The rear end of an electric cylinder needs a fork that lets it swing on a machine's eye bracket. Take zero at the face that bolts to the cylinder.

That face meets a 34.9 mm boss, 4 mm high, and M6 threads 16 deep on a 38 mm square. Around it, on a 57 mm square, lie sunk screws with 8.5 mm heads in 9.5 mm counterbores. A key must reach them with the fork in place. To ISO 15552 size 40, the pin's axis is 25 mm from zero, the gap for the eye is 28 mm and the width over the lugs is 52 mm. The pin measures 11.95 mm.

Push and pull reach 2,030 N. It works indoors, and we need 1,000 a year.

The standard fixes pin, gap and width, so each lug is 12 mm thick. I give it a 10 mm end radius, which leaves 2 x 8 x 12 = 192 mm² beside the 12 mm holes, or 10.6 MPa at 2,030 N. 6061 is ample, milled from bar and anodised. Both holes are reamed in one pass so that the pin goes through freely.

The flange is 10 mm thick. A recess 35 x 4.5 takes the 4 mm boss with room at the bottom, so the flat faces meet and carry the push. Counterbores 11 x 6 leave 4 mm under each M6 head, and a 16 mm screw then has 12 mm in its thread. They clear the lugs by 3.5 mm.

The flange is 52 mm square with 3 mm corners. Rounded like that, it just misses the counterbores around it, so those screws stay within reach.

The model, in build123d:

```python
"""Clevis."""

from build123d import *

BOLT_SQUARE = 38
M6_CLEAR = 6.6
M6_CBORE = 11
CLEVIS_W, CLEVIS_R, CLEVIS_T, CLEVIS_GAP, PIVOT, LUG_R, PIN_HOLE = 52, 3, 10, 28, 25, 10, 12
RECESS_D = 35
RECESS_H = 4.5
CLEVIS_CBORE_H = 6
CORNERS = [(x * BOLT_SQUARE / 2, y * BOLT_SQUARE / 2) for x, y in ((1, 1), (-1, 1), (-1, -1), (1, -1))]


def disc(d, z0, z1, mode=Mode.ADD):
    """A round boss or bore between two heights, at the current locations."""
    with Locations((0, 0, (z0 + z1) / 2)):
        Cylinder(d / 2, abs(z1 - z0), mode=mode)


def bore(d, z0, z1):
    disc(d, z0, z1, Mode.SUBTRACT)


with BuildPart() as clevis:
    with BuildSketch():
        RectangleRounded(CLEVIS_W, CLEVIS_W, CLEVIS_R)
    extrude(amount=-CLEVIS_T)
    with BuildSketch(Plane.XZ):  # the lugs
        with Locations((0, -PIVOT)):
            Circle(LUG_R)
            Rectangle(2 * LUG_R, PIVOT - CLEVIS_T, align=(Align.CENTER, Align.MIN))
            Circle(PIN_HOLE / 2, mode=Mode.SUBTRACT)
    extrude(amount=CLEVIS_W / 2, both=True)
    with Locations((0, 0, -CLEVIS_T)):
        Box(CLEVIS_W, CLEVIS_GAP, 2 * PIVOT, align=(Align.CENTER, Align.CENTER, Align.MAX), mode=Mode.SUBTRACT)
    bore(RECESS_D, -RECESS_H, 0)
    with Locations(*CORNERS):
        Hole(M6_CLEAR / 2)
        bore(M6_CBORE, -CLEVIS_T, CLEVIS_CBORE_H - CLEVIS_T)

result = clevis.part
```
